- Four of these clamp a motor's stator stack between its two end housings, at radius 61.5 mm.
- From the head's seat: 30.5 mm of rear housing, then 112 ±0.25 mm of stack, then an M5 thread 12.5 mm deep in the front housing.
- Clearance holes are 5.5 mm. The head sits in a counterbore 9 mm wide and 9.5 mm deep, reached only from the rear.
- Both housings are die-cast aluminium with a yield strength near 160 MPa.
- The joint must hold 32 N m about the motor's axis by friction. At 0.1, that is at least 1.3 kN a bolt.
- The joint has sealant in it, cycles up to 100 °C and also carries the earth connection.
- 160,000 a year.

A long, plain bolt in this number is headed from wire in 23MnB4, thread rolled and hardened to class 10.9.

I tighten to about 4 kN, three times the need. The soft seat sets that limit: the head's bearing ring, 8.1 mm outside a 5.5 mm hole, presses with 4,000 / 27.8 = 144 MPa.

The length is 153 mm. After 142.5 mm of housing and stack, 10.5 mm enters the thread, about twice the diameter, and 2 mm remains for scatter in the stack.

The shank stays at 4.5 mm, the size from which the thread is rolled. At 4 kN it stretches by 4,000 × 142.5 / (15.9 × 210,000) = 0.17 mm, so a little settling of the sealant loses only part of the clamp.

The 8.5 mm head fits the counterbore and has a 4 mm hexagon socket, since a spanner could not get round it.

The model, in build123d:

```python
"""Tie bolt. The shank stays at the pitch diameter; the thread is rolled up from it."""

from build123d import *

TIE_D, TIE_LEN, TIE_SHANK, TIE_ROLLED = 5, 153, 4.5, 20  # the bolt and the length of its thread
TIE_HEAD, TIE_KEY = (8.5, 5), (4, 2.8)  # head and socket as ISO 4762


def level(z):
    return Plane.XY.offset(z)


def half_section(points):
    """A turned outline from (radius, z) points."""
    with BuildSketch(Plane.XZ) as section:
        Polygon(*points, align=None)
    return section.sketch


TIE_BLANK = [(TIE_SHANK / 2 - 0.4, -TIE_LEN), (TIE_SHANK / 2, 0.7 - TIE_LEN), (TIE_SHANK / 2, -0.3), (TIE_SHANK / 2 + 0.3, 0),
             (TIE_HEAD[0] / 2 - 0.2, 0), (TIE_HEAD[0] / 2, 0.2), (TIE_HEAD[0] / 2, TIE_HEAD[1] - 0.4), (TIE_HEAD[0] / 2 - 0.4, TIE_HEAD[1])]

with BuildPart() as bolt:
    revolve(half_section([(0, -TIE_LEN), *TIE_BLANK, (0, TIE_HEAD[1])]), Axis.Z)
    revolve(half_section([(0, -TIE_LEN), TIE_BLANK[0], (TIE_D / 2, 0.7 - TIE_LEN), (TIE_D / 2, TIE_ROLLED - TIE_LEN),
                          (0, TIE_ROLLED - TIE_LEN)]), Axis.Z)
    with BuildSketch(level(TIE_HEAD[1])):
        RegularPolygon(TIE_KEY[0] / 2, 6, major_radius=False)
    extrude(amount=-TIE_KEY[1], mode=Mode.SUBTRACT)

result = bolt.part
```
